A dispensing robot draws its two wash liquids from small vials, and each vial needs a cap that closes it against splashes, lets air in as liquid leaves, and holds a dip tube upright. Taking the vial's axis and the top of its rim as datum, the rim is 15 mm across, the bore is 11 mm and 59.5 mm deep, and the stainless tube, 1.2 mm outside, stands on the axis with its lower end 54 mm down and its upper end 10 mm up, where a soft hose pulls lightly on it. The cap is pushed on and pulled off by hand, meets water, ethanol and dilute bleach, and is thrown away with the vial; new machines take 600 a year, and spares about 6,000.

A rubber cap can seal on the vial and grip the tube without further parts. Silicone stands water, ethanol and dilute bleach, and a simple press mould, parted at the shoulder, suits several thousand a year.

The plug is 11.4 mm across, 0.4 mm over the vial's bore, and 4 mm long. An 8 mm hollow leaves it a wall of 1.7 mm, which gives way under the thumb; a solid plug would have to be squeezed as a block. The head matches the 15 mm rim and is 6 mm high, with a 3 mm roof.

The tube's hole is 0.8 mm, so the 1.2 mm tube stretches it by half and stays at its height when the hose pulls. A 1.3 mm vent stands 2.7 mm off the axis and opens into the hollow. Without it, drawing 0.5 ml from a vial with 2 ml of air would leave a vacuum of 101 x (1 - 2/2.5) = 20 kPa against the flow.

CAD program (FreeCAD, mm):

```python
"""Vial cap."""

import FreeCAD as App
import Part
from FreeCAD import Vector

STUB_D = 1.2
VIAL_CAP_H = 6


def bore(d, depth, top):
    return Part.makeCylinder(d / 2, depth, Vector(0, 0, top - depth))


cap = Part.makeCylinder(7.5, VIAL_CAP_H)
top_edge = [e for e in cap.Edges if e.CenterOfMass.z > VIAL_CAP_H - 0.1]
cap = cap.makeFillet(1, top_edge)
plug = Part.makeCylinder(5.7, 4, Vector(0, 0, -4))  # a plug, 0.4 over the vial's bore
cap = cap.fuse(plug).removeSplitter()
cap = cap.cut(bore(8, VIAL_CAP_H + 1, VIAL_CAP_H - 3))
cap = cap.cut(Part.makeCylinder(STUB_D / 2 - 0.2, VIAL_CAP_H + 6, Vector(0, 0, -5)))
cap = cap.cut(Part.makeCylinder(0.65, VIAL_CAP_H + 6, Vector(2.7, 0, -5)))  # vent

result = cap
Part.show(result)
```
